A quadcopter's camera tilts by hand in an open notch in the nose, and friction holds it. This is the front half of its housing. Datum: tilt axis; x across, y up, z forward, mm.
- Camera module, put in from behind and glued: square body of 8.5 from z 3 to 8; barrel of 8.0, ending at z 13.1. Its axis is at y 0.8. The lens needs a clear opening of 7.
- The module must sit within half a degree of level in the housing.
- Notch: walls at x ±10.4, roof at y 8.5. The walls are 1 thick, 0.9 below the tilt axis, and have round seats of 3.2 on it. They part at y 0, through the seats, and the lower part goes on after the camera.
- An O-ring, 3 x 1, goes on the axis between housing and wall on each side, and must be squeezed.
- The rear half joins at z 0.
- Range: from 7° above level, where the housing's top edge stops against the roof, to straight down.
- 50,000 a year.

Splitting the housing through the tilt axis lets each half carry half of both trunnions, so neither mould needs a slide. The front half is an ABS cup with 1.1 mm walls, 19.2 mm wide. That leaves 0.8 mm to each wall of the notch, and squeezes a 1 mm O-ring by a fifth. The 3.0 mm trunnions reach out to x 13.8, well through the walls.

The barrel sits in a round snout, 10.2 mm across, which ends at z 14.2 and stops the lens behind a 7 mm opening. A round barrel can turn, and that would tilt the horizon. So two cheeks inside stand 8.56 mm apart and hold the module's square body. With 0.03 mm of play on each side it can roll by 0.4°. Their edges are chamfered, because the module goes in blind. A shallow recess lies on each side of the snout.

The model, in CadQuery:

```python
"""Camera front."""

import math
import cadquery as cq

DRAFT = math.tan(math.radians(1))
FINE_DRAFT = math.tan(math.radians(0.7))  # the snout and its core pin
LEAD = 0.3
CAM_X = 9.6
CAM_LOW = -5.8
CAM_HIGH = 7.4
CAM_FRONT = 12.0
CAM_BEVEL = 1.1
LENS_Y, BARREL_D, BARREL_END, LENS_D, GLASS_D, CAM_RECESS = 0.8, 10.2, 14.2, 8.0, 7.0, (15.0, 10.4, 1.5)
CAM_WALL = 1.1
TRUNNION_D = 3.0
TRUNNION_END = 13.8
SENSOR_W, SENSOR_Z, SENSOR_PLAY = 8.5, (3.0, 8.0), 0.03  # the module's square body


def stack(*levels):
    """The housing's outline lofted through (z, inset) levels."""
    sections = [
        cq.Sketch()
        .rect(2 * (CAM_X - inset), CAM_HIGH - CAM_LOW - 2 * inset)
        .vertices()
        .fillet(max(1.6 - inset, 0.15))
        .moved(cq.Location((0, (CAM_LOW + CAM_HIGH) / 2, z)))
        for z, inset in levels
    ]
    return cq.Workplane("XY").placeSketch(*sections).loft(ruled=True)


def boss(at, d, tip, root, slope=FINE_DRAFT):
    """A boss or core pin of diameter d at its tip, thicker toward its root."""
    height = tip - root
    return cq.Workplane(obj=cq.Solid.makeCone(d / 2 + slope * height, d / 2, height, cq.Vector(*at, root)))


def camera_cup(depth, inset=0.0):
    """The front half of the housing, from the seam to depth."""
    slim = DRAFT * depth
    if inset:
        return stack((-1, inset - DRAFT), (depth - inset - 0.6, inset + slim), (depth - inset, inset + slim + 0.6))
    return stack((0, 0), (depth - CAM_BEVEL, slim), (depth, slim + CAM_BEVEL))


width, height, depth = CAM_RECESS
recess = (
    cq.Workplane("XY", origin=(0, LENS_Y, CAM_FRONT - depth))
    .box(width, height - 1.2, depth, centered=(True, True, False))
    .edges("|Z")
    .fillet(1)
)
front = (
    camera_cup(CAM_FRONT)
    .cut(recess)
    .union(boss((0, LENS_Y), BARREL_D, BARREL_END, CAM_FRONT - depth - 0.5))
    .edges(">Z")
    .chamfer(0.3)
)

half_trunnions = (
    cq.Workplane("YZ")
    .moveTo(-TRUNNION_D / 2, 0)
    .threePointArc((0, TRUNNION_D / 2), (TRUNNION_D / 2, 0))
    .close()
    .extrude(TRUNNION_END, both=True)
)
front = front.union(half_trunnions)

floor = CAM_FRONT - depth
glass = cq.Workplane("XY", origin=(0, LENS_Y, 5)).circle(GLASS_D / 2).extrude(15)
front = (
    front.cut(camera_cup(floor, CAM_WALL))
    .cut(boss((0, LENS_Y), LENS_D + 0.1, BARREL_END - CAM_WALL, floor - 2))
    .cut(glass)
)

# two cheeks keep the sensor's square body, and so the horizon, level
x, tip, floor = SENSOR_W / 2 + SENSOR_PLAY, SENSOR_Z[1] - 2.5, CAM_FRONT - depth - 0.5
cheek = (
    cq.Workplane("XZ", origin=(0, LENS_Y, 0))
    .polyline([(x + LEAD, tip), (x + CAM_WALL, tip), (x + CAM_WALL + 0.1, floor), (x, floor), (x, tip + 2 * LEAD)])
    .close()
    .extrude((CAM_HIGH - CAM_LOW - CAM_WALL) / 2, both=True)
)

result = front.union(cheek).union(cheek.mirror("YZ"))
```
